A parcel van's floor rests on members that run across the frame and carry heavy locker modules. Positions are from the van's centre line.
- Four members lie on two frame rails, 80 mm wide and centred 460 mm out. The rail tops are 40 mm below the floor's underside. The ends meet sills whose inner faces are 1,038.1 mm out.
- A 12.7 mm upright plate stands along the middle of the top. Floor sheets start 11.4 mm either side of the plate's centre and need at least 12 mm of flat support.
- Worst load, as the modules on both sides of a member roll out together: 0.92, 0.82 and 0.72 kN at 985, 781 and 578 mm out on one side.
- A fifth member sits at the rear between posts with the same spacing. It carries 3.5 kN from a spring 620 mm out, over rails whose outer faces are 480 mm out.
- Road spray; 100 a year.

The member overhangs the rail, whose outer face is 500 mm out. The moment there is 0.92 x 485 + 0.82 x 281 + 0.72 x 78, about 730 N m. At the rear, 3.5 kN x 140 mm gives 490 N m, so one section serves all five places.

The height is fixed at 40 mm by the rails and the floor. A 40 x 40 x 3 tube would be strong enough, but inside its rounded corners it leaves the floor sheets only 4 mm of flat support. I take 60 x 40 x 3 tube in S235, laid flat, which gives them 14 mm. Its section modulus is about 6,870 mm³, so the stress is 107 MPa.

Each piece is a plain length of 2,076.2 mm, sawn square at both ends to meet the sills. It has no holes, since everything is welded or bonded to it. Powder coating follows welding.

CAD program (CadQuery, mm):

```python
"""Cross member."""

import cadquery as cq

SHEET = 1.9
CROSS_W, TUBE, TUBE_WALL = 60, 40, 3  # cross members 60 x 40, other frame tubes 40 x 40
BOX_Y = 1080
FRAME_Y = BOX_Y - SHEET - TUBE / 2
INNER_Y = FRAME_Y - TUBE / 2
w = CROSS_W
h = TUBE
length = 2 * INNER_Y
wall = TUBE_WALL
r = 1.5 * wall

bore = (
    cq.Workplane("XY")
    .box(length, w - 2 * wall, h - 2 * wall)
    .edges("|X")
    .fillet(r - wall)
)
tube = cq.Workplane("XY").box(length, w, h).edges("|X").fillet(r).cut(bore)

result = tube
```
